Design the outer frame of a pull-out oven shelf that carries 30 kg, spread evenly, in moist air at 200 °C; each oven has two, so 1200 a year. It slides on two ledges that reach in to 526 mm apart, between runner walls 573 mm apart and under lips 17 mm above the ledges, and must lift 5.5 mm to pass its stops. Measured forward from the plate that it meets at the back, the runners end at 460 mm, the shut door is at 470 mm, and the shelf slides out 200 mm; two 10 mm cross-bars join the frame's sides 65 mm either side of its middle, and seventeen 4 mm rods lie across its front and rear.

The frame must carry the load on its two sides, also when pulled out. It is one 10 mm rod of stainless steel 304, bent to a rectangle of 568 x 450 mm and butt-welded.

Pulled out 200 mm, the sides overhang the runners by 190 mm. Of 300 N, 190/450 or 127 N lies out there, 63 N a side: 63 x 95 / 98 mm³ = 61 MPa. An 8 mm rod would see 120 MPa, close to the yield of hot 304, about 130 MPa.

The width leaves 2.5 mm to each runner wall. Under the lips, the 10 mm rod has 7 mm to rise, enough for the 5.5 mm lift over the stops. The depth leaves 20 mm to the door.

The corners are bent to 20 mm on the rod's centre line. The ends meet in the middle of the right side, 0.4 mm apart for the weld. Even with the shelf pulled out, that joint still lies on the runner.

The part in build123d (millimetres):

```python
"""Shelf frame. The origin is its middle, 225 mm in front of the plate that it meets at the back; y points back and z up."""

from build123d import *

BACK = (0, 1, 0)
SHELF_W, SHELF_D, SHELF_ROD = 568, 450, 10  # for 30 kg at 200 C
SHELF_BEND = 20
SHELF_GAP = 0.4

x, y = (SHELF_W - SHELF_ROD) / 2, (SHELF_D - SHELF_ROD) / 2
with BuildPart() as frame:
    with BuildLine() as path:  # butt-welded at the right, where the runner carries it
        FilletPolyline((x, SHELF_GAP), (x, y), (-x, y), (-x, -y), (x, -y), (x, 0), radius=SHELF_BEND)
    with BuildSketch(Plane((x, SHELF_GAP, 0), z_dir=BACK)):
        Circle(SHELF_ROD / 2)
    sweep(path=path.wire())

result = frame.part
```
